The welded platform of an indoor simulator has six open ends of steel hollow section, 100 by 260 mm with 8 mm walls and 16 mm outer corner radii. They need closing, to keep out dirt and dropped screws and to leave no sharp rims near people's hands. Two of the ends point up beside the cab; only the inner 20 mm of each lies under the cab's sill, with 8 mm between the section's end and the sill's underside. The closures carry no load, but they are welded on and painted with the platform. Six are needed, all for one machine.

A flat plate on the end of the section is enough. It is 6 mm S355, the same steel as the girders, cut by laser. Under the cab 6 mm leaves a gap of 2 mm.

The outline is 94 by 254 mm, 3 mm inside the section all round, with 13 mm corners that follow its radii. That step gives a fillet weld a ledge to lie on, so nothing has to be bevelled or ground flush. The weld covers only the lower half of the lid's 6 mm edge, and the laser would leave the upper rim sharp. So that rim is broken by hand before painting; it is drawn with a chamfer of 0.3 mm, and anything from 0.2 to 0.5 mm will do.

A 6 mm hole in the middle lets hot air out while the last of the seam is closed; without it the air would blow through the molten weld. Left open, though, it would let in dirt and even an M3 screw, whose head is 5.5 mm, above all in the two lids that face up. So all six holes are stopped flush with paintable sealant once the welds are cold, before the platform is painted; the model shows the lid without the sealant, as it is welded on. One drawing serves all six ends.

The part in CadQuery (millimetres):

```python
"""Girder lid."""

import cadquery as cq


class Stock:
    """A stock section: "box", "rect", "tube" or "round"."""

    def __init__(self, kind, w, h=0, wall=0, r=0):
        self.kind = kind
        self.w = w
        self.h = h
        self.wall = wall
        self.r = r


def hollow(w, h, wall):
    """A cold-formed steel hollow section to EN 10219."""
    return Stock("box", w, h, wall, 2 * wall)


LID_T, LID_INSET, VENT_D = 6, 3, 6  # the plates that close the ends of sections
EDGE_BREAK = 0.3
GIRDER = hollow(100, 260, 8)
stock = GIRDER

lid = (
    cq.Workplane("XY")
    .box(stock.w - 2 * LID_INSET, stock.h - 2 * LID_INSET, LID_T, centered=(True, True, False))
    .edges("|Z")
    .fillet(max(stock.r - LID_INSET, 2))
    .faces(">Z")
    .edges()
    .chamfer(EDGE_BREAK)  # the rim that the weld leaves bare
)
vent = cq.Workplane("XY").circle(VENT_D / 2).extrude(LID_T)
lid = lid.cut(vent)  # stopped with sealant after welding

result = lid
```
